One shaft carries a router's motor and its cutter at 23,000 rpm. Heights in mm from the casing joint, cutter upward: 608 bearing (8 mm bore) from -99 to -92; commutator (11 bore) -87 to -70; armature stack (13 bore) -54 to -9, which needs a stop at its top; nylon fan (16 bore) 6 to 18; 6003 bearing (17 bore) 27 to 37, then a 4.5 mm slinger and a shaft circlip. Above these, a collet with a cone of 6 degrees a side for 6.35 mm shanks enters a 12 mm mouth at 72, drawn in by an M16x1.5 nut from 57 up, and a 6 mm lock pin at 48, its end chamfered 0.5 mm, reaches to 4.5 mm from the axis and must hold 15 N m from a spanner.

Everything that turns must share one axis, so the seats, taper and thread are all on one piece of 42CrMo4: turned, drilled, hardened, then ground.

The diameters rise from the tail, 8, 11, 13 and 16 mm, so each part passes freely over the seats before its own. The step at -9 stops the stack. A 21 mm collar between fan and main bearing takes an upward pull from the cutter, and the circlip in the groove at 41.5 takes a push down. Steel parts get light presses; the nylon fan gets 0.1 mm. Chamfers of 0.4 mm lead commutator, stack and fan on.

The lock pin enters a 6.8 mm cross hole by 3.9 mm. The shaft's curve and the pin's chamfer leave 2.68 mm of that to bear on the hole's side wall, from 5 to 7.68 mm off the axis. At a mean radius of 6.34 mm, 15 N m is 2,370 N, or about 150 N/mm² on the hole's wall, easy for hardened steel. The 6.6 mm shank bore ends in that hole, so dust can fall out instead of packing under the bit. A relief 3 mm wide ends the thread.

The part in CadQuery (millimetres):

```python
"""Spindle."""

from math import radians, tan
import cadquery as cq

BEARING_BORE = 17
BEARING_W = 10
BEARING_Z = 27
TAIL_BORE = 8
TAIL_W = 7
TAIL_Z = -99
JOURNAL = BEARING_BORE + 0.005
SLINGER_H = 4.5
CIRCLIP_Z = BEARING_Z + BEARING_W + SLINGER_H
SHAFT_GROOVE_D, SHAFT_GROOVE_W = 16.2, 1.1  # DIN 471 17
PIN_Z = 48
CROSS_HOLE = 6.8
STACK_Z = -54
STACK_H = 45
STACK_TOP = STACK_Z + STACK_H
SPINDLE_TOP = 72
THREAD_D = 16
THREAD_Z = 56
RELIEF_W = 3
RELIEF_D = 13.6
NOSE_D, COLLAR_D, FAN_SEAT, CORE_SEAT, COMMUTATOR_SEAT, CORE_TIGHT, LEAD_IN = 16.8, 21, 16, 13, 11, 0.02, 0.4
COMMUTATOR_Z = (-87, -70)
FAN_Z = 6
FAN_H = 12
TAPER, MOUTH_D, TAPER_Z, SHANK_BORE, SHANK_BORE_Z = 6, 12, 52.5, 6.6, PIN_Z


def slope(angle):
    return tan(radians(angle))


SPINDLE_STEPS = [(TAIL_BORE + 0.005, TAIL_Z, TAIL_Z + TAIL_W), (COMMUTATOR_SEAT + CORE_TIGHT, TAIL_Z + TAIL_W, COMMUTATOR_Z[1] + 2),
                 (CORE_SEAT + CORE_TIGHT, COMMUTATOR_Z[1] + 2, STACK_TOP), (FAN_SEAT + 0.1, STACK_TOP, FAN_Z + FAN_H), (COLLAR_D, FAN_Z + FAN_H, BEARING_Z),
                 (JOURNAL, BEARING_Z, CIRCLIP_Z), (SHAFT_GROOVE_D, CIRCLIP_Z, CIRCLIP_Z + SHAFT_GROOVE_W), (NOSE_D, CIRCLIP_Z + SHAFT_GROOVE_W, THREAD_Z - RELIEF_W),
                 (RELIEF_D, THREAD_Z - RELIEF_W, THREAD_Z), (THREAD_D, THREAD_Z, SPINDLE_TOP)]

spindle = cq.Workplane("XY")
for d, z0, z1 in SPINDLE_STEPS:
    spindle = spindle.union(cq.Workplane("XY", origin=(0, 0, z0)).circle(d / 2).extrude(z1 - z0))
spindle = spindle.faces("<Z or >Z").edges().chamfer(0.8)
for d, start, _ in SPINDLE_STEPS[1:4]:  # lead-ins for commutator, stack and fan
    spindle = (
        spindle.edges("%CIRCLE")
        .filter(lambda e: abs(e.Center().z - start) < 1e-3 and abs(e.radius() - d / 2) < 1e-3)
        .chamfer(LEAD_IN)
    )

# tapered mouth and shank bore
bore = (
    cq.Workplane("XZ")
    .polyline([
        (0, SPINDLE_TOP),
        (MOUTH_D / 2, SPINDLE_TOP),
        (MOUTH_D / 2 - (SPINDLE_TOP - TAPER_Z) * slope(TAPER), TAPER_Z),
        (SHANK_BORE / 2, TAPER_Z),
        (SHANK_BORE / 2, SHANK_BORE_Z),
        (0, SHANK_BORE_Z),
    ])
    .close()
    .revolve(360, (0, 0, 0), (0, 1, 0))
)
cross_hole = cq.Workplane("XZ", origin=(0, 0, PIN_Z)).circle(CROSS_HOLE / 2).extrude(COLLAR_D / 2, both=True)

result = spindle.cut(bore).cut(cross_hole)
```
